- Carries the roof line of an ornamental cage from a corner post to the disc at the top.
- Datum: the cage's vertical axis, and the height of the post's top.
- Post: a tube of 3.9 mm bore, upright, its centre 73.9 mm from the axis.
- Roof disc: 33 mm in diameter, its upper face 28.4 mm above the datum. The wire lies on top of it and must stay fast.
- A hollow ornament stands on the wires with a rim of 15.7 mm inside radius, 30.0 mm above the datum.
- Twenty-four neighbouring wires, 1.6 mm thick, make the same shoulder, and this one must match them: a lean of 4 degrees from 1.8 mm above the datum, then a turn to level at 11 mm radius.
- Load: 10 N hung from the disc, shared by 28 wires.
- 4,000 a year, indoors.

To match its neighbours the wire is 1.6 mm too, in S235, which bends without cracking and takes tin and solder. It is bent in one plane, so a simple wire bender makes it in two strokes.

Ten millimetres stand in the tube, against the side nearest the axis. Just above the post the wire leans in by 4 degrees, then turns the remaining 86 degrees at 11 mm radius and runs level to the disc. It ends 13 mm from the axis: 3.5 mm of it lies on the disc for solder, and the end is hidden inside the ornament's rim.

One wire's share of the load is 10/28 = 0.36 N. Even as a plain cantilever, 56 mm from the disc's edge back to the post, that is 20 N mm, or 50 MPa in a 1.6 mm wire.

CAD program (CadQuery, mm):

```python
"""Corner wire. The origin is the middle of its lower end, 10 mm below the post's top; Z is up, and X points to the cage's axis, 72.8 mm away.
The heights among the constants count from the ground that the cage stands on."""

from math import cos, hypot, radians, sin
import cadquery as cq

BAR_D = 1.6
PITCH_X = 15.6
PITCH_Y = 13.2
LONG_BARS, END_BARS = 7, 5
CAGE_X, CAGE_Y = PITCH_X * (LONG_BARS + 1) / 2, PITCH_Y * (END_BARS + 1) / 2
POST_D, POST_WALL = 4.5, 0.3  # the posts' outside diameter and wall
RAIL_H = 6.8
RAIL_ZS = (44.6, 168)
CAP_H = 7.6
POST_TOP = RAIL_ZS[1] + (RAIL_H + CAP_H) / 2
ROOF_Z, ROOF_R, LEAN, LEAN_Z, LEAN_R, BAR_END = 204.4, 11, 4, 177, 20, 13
CORNER_WIRE_IN = 10  # depth of the corner wires in the posts


def bar_path(reach, foot_z):
    """Up out of the post, leaning in a little, and over to the roof disc."""
    a = radians(LEAN)
    slope = (ROOF_Z - LEAN_Z - LEAN_R * sin(a) - ROOF_R * (1 - sin(a))) / cos(a)
    roof = reach - BAR_END - LEAN_R * (1 - cos(a)) - slope * sin(a) - ROOF_R * cos(a)
    return (
        cq.Workplane("XZ")
        .vLine(LEAN_Z - foot_z)
        .tangentArcPoint((LEAN_R * (1 - cos(a)), LEAN_R * sin(a)))
        .line(slope * sin(a), slope * cos(a))
        .tangentArcPoint((ROOF_R * cos(a), ROOF_R * (1 - sin(a))))
        .hLine(roof)
    )


CORNER_REACH = hypot(CAGE_X, CAGE_Y) - (POST_D - BAR_D) / 2 + POST_WALL + 0.02

result = cq.Workplane("XY").circle(BAR_D / 2).sweep(bar_path(CORNER_REACH, POST_TOP - CORNER_WIRE_IN))
```
